When power fails, two steel faces clamp this part and stop a motor shaft.

Sizes are diameters about the shaft axis unless noted.
- It slides on a steel hub with 24 straight-sided teeth: root 48 mm, tip 53 mm, 4 mm wide at the root and 2.4 mm at the tip.
- On its way there it passes over a 47 mm bearing, and it meets the hub blind.
- One steel face spans 56 to 112 mm, the other starts at 80 mm. They stand 4.2 mm apart when open; 0.2 mm of that is the working gap.
- Three 7 mm pillars stand on a 52.5 mm radius.

The clamping force is 462 N. It must hold 10 Nm even if friction drops to 0.25. Either side may face forward. Expect 120 °C and no oil. We build 10,000 brakes a year.

Holding torque depends on the radius at which the disc rubs, so I rub only on an outer band, 83 to 97 mm across. Its mean radius is 45 mm, and two faces hold 462 x 2 x 0.045 x 0.25 = 10.4 Nm. Inside the band each side is cut back 0.3 mm. Without that, the wider steel face would also press near the middle, and torque would drop.

The outside clears the pillars by 0.5 mm. Pressure on the band is 462 N / 1,979 mm² = 0.23 MPa.

The material is a phenolic, pressed hot with its teeth in place. Both sides of the band are then faced to 4 mm, because that thickness helps set the working gap.

The teeth have 0.1 mm play at each flank and 0.3 mm at the tips. Their inner diameter of 48.5 mm passes the bearing. Chamfered tooth ends on both sides help the disc find the hub.

The part in CadQuery (millimetres):

```python
"""Friction disc. Both sides are alike: a raised friction band, and teeth with chamfered ends."""

from math import cos, degrees, radians, sin
import cadquery as cq

DISC_T, DISC_D, DISC_BAND, DISC_RELIEF = 4, 97, 83, 0.3  # only the band outside DISC_BAND rubs
SPLINES = 24
SPLINE_ROOT = 48
SPLINE_TIP = 53
SPLINE_W = (4, 2.4)
SPLINE_PLAY = (0.1, 0.3)
DISC_LEAD_IN = 0.6


def polar(r, angle):
    return (r * cos(radians(angle)), r * sin(radians(angle)))


def splines(height, flank=0, tips=0):
    """The hub's straight-sided teeth, with that play at each flank and at the tips."""
    root, tip = SPLINE_ROOT / 2 + tips, SPLINE_TIP / 2 + tips
    narrowing = tips * (SPLINE_W[0] - SPLINE_W[1]) / (SPLINE_TIP - SPLINE_ROOT)
    foot, top = (degrees((w / 2 - narrowing + flank) / r) for w, r in zip(SPLINE_W, (root, tip)))
    points = [
        polar(r, 90 + 360 * k / SPLINES + a)
        for k in range(SPLINES)
        for r, a in ((root, -foot), (tip, -top), (tip, top), (root, foot))
    ]
    return cq.Workplane("XY").polyline(points).close().extrude(height).edges("|Z").fillet(0.4)


band = DISC_BAND / 2
side = [
    (SPLINE_ROOT / 2, DISC_RELIEF + DISC_LEAD_IN),
    (SPLINE_TIP / 2 + 1, DISC_RELIEF),
    (band - 2 * DISC_RELIEF, DISC_RELIEF),
    (band, 0),
    (DISC_D / 2, 0),
]
disc = (
    cq.Workplane("XZ")
    .polyline(side + [(r, DISC_T - z) for r, z in reversed(side)])
    .close()
    .revolve(360, (0, 0, 0), (0, 1, 0))
    .cut(splines(DISC_T, *SPLINE_PLAY))
)

result = disc
```
